- Keeps leaves and lumps over 2 mm out of a drone's spray tank while it is filled from a can.
- It hangs in the filler neck and lifts out by hand for rinsing.
- Datum: the tank's outer skin on the neck's axis, z outward.
- The neck has a flat ledge at z = 2.4, from radius 58.5 to 63.1. Below it the way is clear to radius 58.5, above it to radius 63.
- Nothing may reach below z = −40, where the tank's floor slopes up.
- It should pass 20 L a minute without running over.
- It carries only the liquid poured into it. Crop chemicals, sunlight when left out.
- One per tank, 4,000 a year.

Flow decides the floor. It has 48 slots of 18 × 1.2 mm and 20 of 14 × 1.2 mm, about 1,370 mm² open. With 16 mm of liquid standing above, it runs out at about 0.56 m/s. Taking 0.6 for the slots' losses, that is 0.46 L/s, or 28 L a minute. But this holds only while the tank's air can get out, and the neck is its only way. At 20 L a minute the liquid already stands about 8 mm deep over all the slots, and under a closed side the trapped air would hold it back. So the sloping side has 24 air slots, 1.2 mm wide, cut in the mould's opening direction from radius 51 to 56. They begin about 10 mm above the floor, end about 22 mm above it and give the air about 400 mm². With 16 mm of liquid their upper half is still clear. Through that half, 20 L of air a minute leaves at about 1.7 m/s, which holds the liquid back by less than 1 mm, so the basket passes its 20 L a minute. Slots of 1.2 mm stop the 2 mm lumps, though a thin flat leaf can slip through edgeways.

The basket is 26 mm deep and ends at z = −24, well above the sloping floor. Its side narrows from radius 58.2 to 48 mm, so it drops into the neck easily and leaves its mould without sticking.

The rim is 1.4 mm thick and reaches to radius 61, so it overlaps the ledge by about 2.5 mm and still has 2 mm of play in the neck. That gap and the air slots are too narrow for a finger, and the basket's inside widens upward, so neither rim nor side gives a grip. It is lifted out by an upright tab in the middle of the floor, 14 mm wide, 2 mm thick at its foot and reaching up to z = 5, which clears the slots and the closed cap. The tab thins to 1.5 mm at its top, so that it leaves the mould.

Polypropylene resists the chemicals and fills the thin side wall, about 1.1 mm. It must be a UV-stabilised grade, as plain polypropylene turns brittle in sunlight. All slots run in the mould's opening direction, so no side cores are needed.

The model, in CadQuery:

```python
"""Strainer. Hangs on the filler neck's foot."""

import cadquery as cq

FILLER_R = 65.5
NECK_SHOULDER = 1.8
WELD_LAND = 7
NECK_FOOT = 2.4
NECK_SPIGOT = 1.6
STRAINER_FLOOR, STRAINER_FLOOR_R, STRAINER_T = -24, 48, 1.2
AIR_SLOTS, AIR_FROM, AIR_TO = 24, 51, 56  # number, and radii on the sloping side
TAB_W, TAB_T, TAB_TOP, TAB_DRAFT = 14, 2, 5, 0.5


def level(z):
    return cq.Workplane("XY", origin=(0, 0, z))


def neck_opening(r):
    return 2 * (r + NECK_SHOULDER - WELD_LAND)


r, floor_r, floor_top = neck_opening(FILLER_R) / 2 - NECK_SPIGOT - 0.5, STRAINER_FLOOR_R, STRAINER_FLOOR + STRAINER_T
strainer = (
    cq.Workplane("XZ")
    .polyline([(0, STRAINER_FLOOR), (floor_r, STRAINER_FLOOR), (r, NECK_FOOT), (r + 2.8, NECK_FOOT), (r + 2.8, NECK_FOOT + 1.4),
               (r - 0.6, NECK_FOOT + 1.4), (floor_r - 0.7, floor_top), (0, floor_top)])
    .close()
    .revolve(360, (0, 0, 0), (0, 1, 0))
)
floor_slots = (
    level(STRAINER_FLOOR)
    .polarArray(35, 0, 360, 48)
    .rect(18, 1.2)
    .polarArray(16, 0, 360, 20)
    .rect(14, 1.2)
    .extrude(STRAINER_T)
)
# let the tank's air out above the liquid
air_slots = (
    level(STRAINER_FLOOR)
    .polarArray((AIR_FROM + AIR_TO) / 2, 0, 360, AIR_SLOTS)
    .rect(AIR_TO - AIR_FROM, 1.2)
    .extrude(NECK_FOOT - STRAINER_FLOOR)
)
# the tab to lift it out by
tab = level(STRAINER_FLOOR).rect(TAB_W, TAB_T).extrude(TAB_TOP - STRAINER_FLOOR, taper=TAB_DRAFT)

result = strainer.cut(floor_slots).cut(air_slots).union(tab)
```
